Two of these hold a 0.33 kg touchscreen computer from behind against a foam gasket in a sloping console. The gasket is a frame, 129 x 100 mm outside and 116 x 87 mm inside, to be squeezed from 3 mm to 2 mm. The display's back rises to the rear at 26 degrees. From the middle of that back, M3 threads lie 40 mm up and 40 mm down the slope, in two rows 100 mm apart, one row for each piece. The cover has moulded bosses for 2.9 mm tapping screws, with level faces that look down. One lies 61.1 mm in front of the middle of the back and 24 mm below it; the other lies 81.5 mm behind and 33.8 mm above. A firm fingertip presses the screen with 10 N. With 400 instruments a year, 800 are needed.

Each piece links two level bosses to a sloping back, which a strip with two bends does directly. I cut it from 2.5 mm 5052-H32 sheet, 14 mm wide, and bend it on the brake.

- **Shape:** the middle runs flat along the display's back for 132 mm between the bends. Each end turns 26 degrees into a level foot, 17 mm long from the bend's corner, with its screw hole at 12 mm.
- **Holes:** all four are 3.4 mm, which leaves a little room for the moulded bosses' tolerance.
- **Strength:** the worst press is near the upper display screw, 49 mm from one end of a 156 mm span. It gives 10 x 49 x 107 / 156 = 336 N mm. Beside the hole the section modulus is 11.0 mm³, so the stress is about 30 MPa, against a yield of about 190 MPa. The upper end gives 6.9 x 49³ / (3 x 70,000 x 18.2), about 0.21 mm.
- **Gasket:** its 2,808 mm² push back all the time. At 10 kPa, which is a soft foam, that is 28 N, or 14 N on each strap and 14 x 67 / 156 = 6.0 N at its upper end. With a press the stress rises to at most 57 MPa, still under yield. The full 6.0 N would bend the upper end by about 0.18 mm, but the foam pushes less as it loosens, so the end settles at 0.18 / (1 + 0.18), about 0.15 mm of the 1 mm of squeeze. A press takes it to (0.18 + 0.21) / (1 + 0.18), about 0.33 mm, so two thirds of the squeeze are left. The gasket's seal under a press is to be tested.
- **Thickness:** the gasket sets it, not the strength. A 1.5 mm sheet would stay under yield too, but it is 4.6 times as limp: its upper end would lose half of the squeeze at rest and all of it under a press.

Both ends bend by the same angle, so the strip needs only one setting of the brake.

The model, in CadQuery:

```python
"""Display strap.

x = 0 is the strap's middle, y points to the rear and z up. The middle of the display's back lies at y = 191.9, z = 153.9.
"""

import math
import cadquery as cq

WALL = 3
SLOPE, SLOPE_FOOT = 26, (120.4, 140.7)  # the console's face and its corner with the front wall
SCREEN_UP = 70
BEZEL_DEPTH = 2.5
DISPLAY_T = 12
GASKET_T = 2
STRAP_T = 2.5  # stiff enough to keep the gasket squeezed
STRAP_W = 14
CLEAR = {2: 2.4, 2.5: 2.9, 3: 3.4, 4: 4.5, 5: 5.5}

UP_SLOPE = cq.Vector(0, math.cos(math.radians(SLOPE)), math.sin(math.radians(SLOPE)))
CONSOLE = cq.Plane(
    origin=cq.Vector(0, *SLOPE_FOOT) + UP_SLOPE * SCREEN_UP,
    xDir=(1, 0, 0),
    normal=(0, -UP_SLOPE.z, UP_SLOPE.y),
)
DISPLAY_FACE = BEZEL_DEPTH + WALL + GASKET_T


def strap_point(up):
    """(y, z) of the display strap's middle line."""
    p = CONSOLE.toWorldCoords((0, up, -DISPLAY_FACE - DISPLAY_T - STRAP_T / 2))
    return p.y, p.z


STRAP_LOW, STRAP_HIGH = strap_point(-55.2), strap_point(76.8)  # the bends, placed so that the feet meet the cover's bosses


def make_display_strap():
    (y0, z0), (y1, z1) = STRAP_LOW, STRAP_HIGH
    half = STRAP_T / 2
    miter = half * math.tan(math.radians(SLOPE / 2))

    # corners inside and outside the two bends
    inner_low, outer_low = (y0 - miter, z0 + half), (y0 + miter, z0 - half)
    inner_high, outer_high = (y1 + miter, z1 - half), (y1 - miter, z1 + half)

    def bends(a, b):
        return cq.selectors.NearestToPointSelector((0, *a)) + cq.selectors.NearestToPointSelector((0, *b))

    strap = (
        cq.Workplane("YZ")
        .polyline([
            (y0 - 17, z0 + half), inner_low, outer_high, (y1 + 17, z1 + half),
            (y1 + 17, z1 - half), inner_high, outer_low, (y0 - 17, z0 - half),
        ])
        .close()
        .extrude(STRAP_W / 2, both=True)
        .edges(bends(inner_low, inner_high)).fillet(STRAP_T)
        .edges(bends(outer_low, outer_high)).fillet(2 * STRAP_T)
    )

    # screw holes in the feet, then those square to the slope
    above = cq.Workplane("XY", origin=(0, 0, z1 + STRAP_T))
    strap = strap.copyWorkplane(above).pushPoints([(0, y0 - 12), (0, y1 + 12)]).hole(CLEAR[3])
    return strap.copyWorkplane(cq.Workplane(CONSOLE)).pushPoints([(0, -40), (0, 40)]).hole(CLEAR[3])


result = make_display_strap()
```
